Where a robot's track shaft leaves the hull, a rubber lip seal must run on something that grit and water don't ruin, and that a workshop can renew without replacing the shaft.

Measured outward from the face of the outer bearing:
- the shaft is nickel-plated alloy steel, 20.01 mm across as far as 5.8 mm, where it begins to narrow to the sprocket's hexagon;
- a 22 x 30 x 4 mm seal sits from 1 to 5 mm, flush with the end of its fixed housing;
- the hub of an acetal sprocket begins at 7 mm and bears against this part;
- the bearing's inner ring, 23.8 mm across, lies against the other end.

The part turns with the shaft at up to 175 rpm, in mud and water. No water may creep along the shaft beneath it. 300 a year.

The running surface becomes a separate turned sleeve, in stainless 440C hardened to at least 55 HRC, or about 560 HB, which a lip in mud needs. Stainless 303 resists the wet better and turns cleanly but is too soft for grit: it has about 200 HB and can't be hardened. Mud caught under the lip would wear a groove, and the seal would leak. The 440C is tempered at no more than 200 °C, which keeps it hard and at its best against rust; salt water can still pit it, so it is rinsed after a run in that.

Hardening can warp so thin a ring, so the bore is honed to size after it. The 22 mm surface is then plunge-ground to Ra 0.2 to 0.8 µm, as the fine spiral that turning leaves can pump water under the lip. The wheel may leave a radius of up to 0.5 mm at the flange, which lies clear of the seal.

It is 22 mm outside for the seal and 20.07 mm inside. The 0.06 mm of play over the shaft is for adhesive, which holds the sleeve and closes the path beneath it; a press fit would strain a wall that is less than 1 mm thick. A 0.3 mm chamfer at the inboard end eases the lip on.

At the outboard end the last 1.4 mm widens to a flange of 28.4 mm. It turns 0.6 mm in front of the housing and shields the lip from grit. It also gives the acetal hub about 317 mm² to bear on, where the bare sleeve would offer 64.

CAD program (CadQuery, mm):

```python
"""Seal sleeve."""

import cadquery as cq

BEARING_PRESS = 0.01
B6804 = (20, 32, 7)
SHAFT_SEAL = (22, 30, 4)
SEAL_SLEEVE_L = 7
HUB_D = 28.4

JOURNAL_D = B6804[0] + BEARING_PRESS
# Stainless 440C, at least 55 HRC; after hardening the bore is honed, and the seal's surface plunge-ground to Ra 0.2 to 0.8
result = (
    cq.Workplane("XY")
    .circle(SHAFT_SEAL[0] / 2)
    .extrude(SEAL_SLEEVE_L - 1.4)
    .faces("<Z")
    .edges()
    .chamfer(0.3)
    .faces(">Z")
    .workplane()
    .circle(HUB_D / 2)
    .extrude(1.4)
    .faces(">Z")
    .workplane()
    .hole(JOURNAL_D + 0.06)
)
```
